- Job: a runner under one end of a small underwater robot, which also carries its trim weights.
- Datum: floor under the robot's middle; y runs aft, z up.
- The belly's flat underside is at z = 5 and starts at y = -55. It has M3 threads at x = ±40, y = -27 and -41.
- A 10 mm drain hole in the belly at x = 0, y = 0 must stay open.
- Trim plates, 58 x 36 mm, lie on top, centred at y = -82, held by two M3 screws from below at x = ±18. Up to eight plates, 0.4 kg.
- Nothing may stand below z = 0.
- Room: leg cables hang near the floor outboard of x = ±58; the camera dome ends at y = -214.
- Load: set down nose first, half of an 8 kg robot, 39 N, on the front edge.
- Fresh and sea water; 20 a year.

The skid has to reach from the belly's screws to well ahead of the weights, and it touches the ground. It is a flat plate, 122 mm long, 102 wide and 5 thick, which fills the height between floor and belly. PETG stands water, and at this number a filament print needs no tool.

All six screw holes are countersunk 6.8 mm from below, so no head touches the floor. The plate is printed on its top face, which leaves the countersinks open upward. It ends at y = -19, 14 mm short of the drain hole's edge.

The nose narrows to 64 mm. Five cross slots, 4 mm wide, follow behind it. The rearmost, at y = -92, lies under the weights and leaves 34 mm of width. With 39 N at the front edge the stress there is 39 x 49 / (34 x 5² / 6) = 13 MPa, which lies along the layers and is well within PETG's strength.

The model, in build123d:

```python
"""Skid."""

from build123d import *

CLEAR_M3 = 3.4
CSK_M3 = 6.8
SKID_BOLT_X, SKID_BOLT_Y = 40, (27, 41)
SKID_W, SKID_NOSE_W, SKID_T = 102, 64, 5
SKID_NOSE, SKID_SHOULDER, SKID_TAIL = 141, 120, 19
SKID_SLOT_FIRST, SKID_SLOT_PITCH, SKID_SLOT_W = 132, 10, 4
SKID_SLOT_L = [52] + [68] * 4
WEIGHT_Y = 82
WEIGHT_BOLT_X = 18


def both(points):
    return [(s * x, y) for x, y in points for s in (1, -1)]


def symmetric(half):
    """A closed outline from its right half."""
    return half + [(-x, y) for x, y in reversed(half) if x]


with BuildPart() as skid:
    with BuildSketch() as plan:
        Polygon(*symmetric([(SKID_NOSE_W / 2, -SKID_NOSE), (SKID_W / 2, -SKID_SHOULDER), (SKID_W / 2, -SKID_TAIL)]), align=None)
        fillet(plan.vertices(), 3)
        for k, length in enumerate(SKID_SLOT_L):
            with Locations((0, k * SKID_SLOT_PITCH - SKID_SLOT_FIRST)):
                SlotOverall(length, SKID_SLOT_W, mode=Mode.SUBTRACT)
    extrude(amount=SKID_T)
    with Locations(*[Location((x, y, 0), (180, 0, 0)) for x, y in both([(WEIGHT_BOLT_X, -WEIGHT_Y), *[(SKID_BOLT_X, -y) for y in SKID_BOLT_Y]])]):
        CounterSinkHole(CLEAR_M3 / 2, CSK_M3 / 2, SKID_T, 90)

result = skid.part
```
